This cam steps a dial through 12 stops and locks it at each. 60 a year.

- **Motion:** one turn moves the dial 30° over 330°, by the modified sine law, and rests it over 30°. It runs at 60 rpm, either way.
- **Axes:** the cam's axis crosses the dial's at right angles, 440 mm away.
- **Rollers:** 24, Ø31.75, on a 448.3 mm radius, parallel to the dial's axis. They span 84 to 103 mm from the cam's axis; needle play is 0.005 mm a side.
- **Play:** none at rest.
- **Shaft:** Ø50.8 with a 12.7 mm square key, 190.5 long. Nuts press on both ends of the cam.
- **Room:** 276 mm long; the roller wheel turns 104 mm from the axis.
- **Load:** 5,990 N m on the resting dial.
- **Surroundings:** splashed with gear oil, two shifts a day.
- **Workshop:** it cannot grind helical surfaces.

Two rollers straddle one rib, which is straight during the rest, so the dial is locked without motor torque. Between their surfaces there are 2 x 448.3 x sin 7.5° - 31.75 = 85.28 mm. The rib is 85.33 mm thick: 0.025 more a side, which takes up the needle play and grips.

At rest one flank bears 5,990 / 0.4483 = 13.4 kN on about 16 mm of roller. That is 0.418 x √(13,400 x 210,000 / (16 x 15.9)) = 1,390 N/mm², so I use D2, hardened through. The tracks are milled with stock, then spark eroded to size after hardening and polished, as they cannot be ground.

The cam is 260 mm long. Its flanks ease away over the last 12 mm at each end. The 236 between cover about 30.5° of the roller circle, so two rollers at 15° pitch are always engaged.

Crests rounded to R2.5 lead the rollers in at assembly. The idle flanks stand 4 mm clear. The Ø152 root leaves 8 mm under the rollers, enough for the fillets.

CAD program (build123d, mm):

```python
"""Barrel cam. Two right-hand tracks with the dwell rib between them, on which two rollers bear at every angle.
Bore 50.8 H7, with a keyway for a 12.7 square key."""

import math
from build123d import *

FOLLOWERS, PITCH_R = 24, 448.3
ROLLER_D = 31.75
STOPS, MOTION = 12, 330  # stations, and degrees of cam that move the dial
CAM_X = 440
CAM_D, CAM_L, CAM_ROOT_D, CAM_BORE = 204, 260, 152, 50.8
RIB_PRELOAD = 0.025  # each flank stands so far into its roller: 0.02 past the needles' play, about 2 kN
CREST_R, CREST_H = 2.5, 1.5  # the flanks curve away under the crest, which spares its edge and leads the rollers in
RIB_TIP = 4  # the least thickness where a rib runs out
EASE_L, EASE = 12, 0.5  # the dwell rib's flanks fall away toward their ends, so that a roller takes its load gently
TRACK_ROOM, TRACK_FILLET = 4, 8  # clearance at the idle flank, and the radius at the foot of both
TRACKS = [(1, -290, 160), (-1, -180, 270)]  # ahead of the dwell rib and behind it; from and to, in degrees round the cam
TRACK_STEP = 5  # degrees between the sections of a track
KEY_W = 12.7
KEY_EDGE = 0.6
KEYWAY_TOP = 31.15
EYE_DEPTH = 18  # M10, to lift the cam
THREADS = {  # pitch, tapping drill, clearance hole, counterbore
    4: (0.7, 3.3, 4.5, 8),
    5: (0.8, 4.2, 5.5, 10),
    6: (1, 5, 6.6, 11),
    8: (1.25, 6.8, 9, 14),
    10: (1.5, 8.5, 11, 17.5),
    12: (1.75, 10.2, 13.5, 20),
}
DRILL_POINT = 0.3  # of its diameter, at 118 degrees
FOLLOWER_PITCH = 360 / FOLLOWERS
DOWN = (Align.CENTER, Align.CENTER, Align.MAX)


def polar(radius, angle):
    return radius * math.cos(math.radians(angle)), radius * math.sin(math.radians(angle))


def facing(origin, way, across=(1, 0, 0)):
    """A place whose z points along way."""
    return Location(Plane(origin, x_dir=across, z_dir=way))


def ring_section(inner, outer, low, high, edge=0):
    """A rectangle between those radii and levels, to revolve; edge chamfers it."""
    with BuildSketch(Plane.XZ) as half:
        with Locations(((inner + outer) / 2, (low + high) / 2)):
            Rectangle(outer - inner, high - low)
        if edge:
            chamfer(half.vertices(), edge)
    return half.sketch


def drilled(d, depth):
    Cylinder(d / 2, depth, align=DOWN, mode=Mode.SUBTRACT)


def tapped(d, depth):
    pitch, core = THREADS[d][:2]
    drilled(d, depth)
    drilled(core, depth + 2 * pitch)
    with Locations((0, 0, -depth - 2 * pitch)):
        Cone(0, core / 2, DRILL_POINT * core, align=DOWN, mode=Mode.SUBTRACT)


def radial(radius, angle, z):
    """A place on a rim, whose z points outward."""
    return facing((*polar(radius, angle), z), (*polar(1, angle), 0), (0, 0, 1))


def dial_angle(cam):
    """The modified sine law: degrees of dial after so many degrees of cam from mid dwell."""
    turns, rest = divmod(cam, 360)
    u = min(max((rest - (360 - MOTION) / 2) / MOTION, 0), 1)
    if 1 / 8 < u < 7 / 8:
        rise = 2 + math.pi * u - 9 / 4 * math.sin(math.pi * (4 * u + 1) / 3)
    else:
        rise = 4 * round(u) + math.pi * u - math.sin(4 * math.pi * u) / 4
    return 360 / STOPS * (turns + rise / (4 + math.pi))


def flank(track, along, radius, side):
    """The z of one side of a track, so many degrees along it and at that radius.
    The side on the dwell rib is the envelope of the roller; the idle side stands clear of it."""
    cam, across, reach = along, 0, side * (ROLLER_D / 2 - RIB_PRELOAD)
    for _ in range(30):  # the line of contact lies beside the cam's crown, by the lead angle
        place = math.radians(track * FOLLOWER_PITCH / 2 + dial_angle(cam))
        speed = PITCH_R * (dial_angle(cam + 0.05) - dial_angle(cam - 0.05)) / 0.1
        lead = math.atan2(speed * math.cos(place), math.sqrt(radius**2 - across**2) - speed * math.sin(place))
        across = CAM_X - PITCH_R * math.cos(place) - reach * math.sin(lead)
        cam = along + math.degrees(math.asin(across / radius))
    z = reach * math.cos(lead) - PITCH_R * math.sin(place)
    run_out = min(max(abs(z) - CAM_L / 2 + EASE_L, 0) / EASE_L, 2)
    return z + side * (EASE * run_out**3 if side == track else TRACK_ROOM)


def track_section(track, along):
    """A track in the plane through the axis, so many degrees along it."""
    floor, top, steps = CAM_ROOT_D / 2 - 1, CAM_D / 2 - CREST_H, [0, 0.25, 0.5, 0.75, 1]
    radii = [(floor + TRACK_FILLET) * (1 - step) + top * step for step in steps]
    low, high = ([(r, flank(track, along, r, side)) for r in radii] for side in (-1, 1))
    with BuildSketch(Plane.XZ.rotated((0, 0, -along))) as gap:
        with BuildLine():
            root = Line((floor, high[0][1] - TRACK_FILLET), (floor, low[0][1] + TRACK_FILLET))
            RadiusArc(root @ 1, low[0], -TRACK_FILLET)
            RadiusArc(high[0], root @ 0, -TRACK_FILLET)
            sides = [Edge.make_spline(side, parameters=steps) for side in (low, high)]
            add(sides)
            crests = [JernArc(side @ 1, side % 1, CREST_R, way * 60) for side, way in zip(sides, (-1, 1))]
            Line(*[crest @ 1 for crest in crests])
        make_face()
    return gap.sketch.face()


# The shop grinds no helical flank, so after hardening dwell and motion are spark eroded to size as one face, and polished
half = CAM_L / 2
with BuildPart() as cam:
    revolve(ring_section(CAM_ROOT_D / 2 - 0.5, CAM_D / 2, -half, half), Axis.Z)
    for track, first, last in TRACKS:
        loft([track_section(track, along) for along in range(first, last + 1, TRACK_STEP)], mode=Mode.SUBTRACT)
        for end in (-1, 1):  # the ribs end blunt where a track runs out
            tip = next(a for a in range(0, -end * 360, -end) if end * flank(track, a, CAM_D / 2, end) > half - RIB_TIP)
            blunt = ring_section(CAM_ROOT_D / 2 - 2, CAM_D / 2 + 2, end * half - 20, end * half + 20)
            revolve(blunt.rotate(Axis.Z, -tip), Axis((0, 0, 0), (0, 0, end)), 20, mode=Mode.SUBTRACT)
    Cylinder(CAM_ROOT_D / 2, CAM_L)  # the floor of the tracks
    Hole(CAM_BORE / 2)
    with BuildSketch():
        RectangleRounded(KEYWAY_TOP, KEY_W, KEY_EDGE, align=(Align.MIN, Align.CENTER))
    extrude(amount=half, both=True, mode=Mode.SUBTRACT)
    with Locations(radial(CAM_D / 2, 0, 0)):  # for a lifting eye
        tapped(10, EYE_DEPTH)

result = cam.part
```
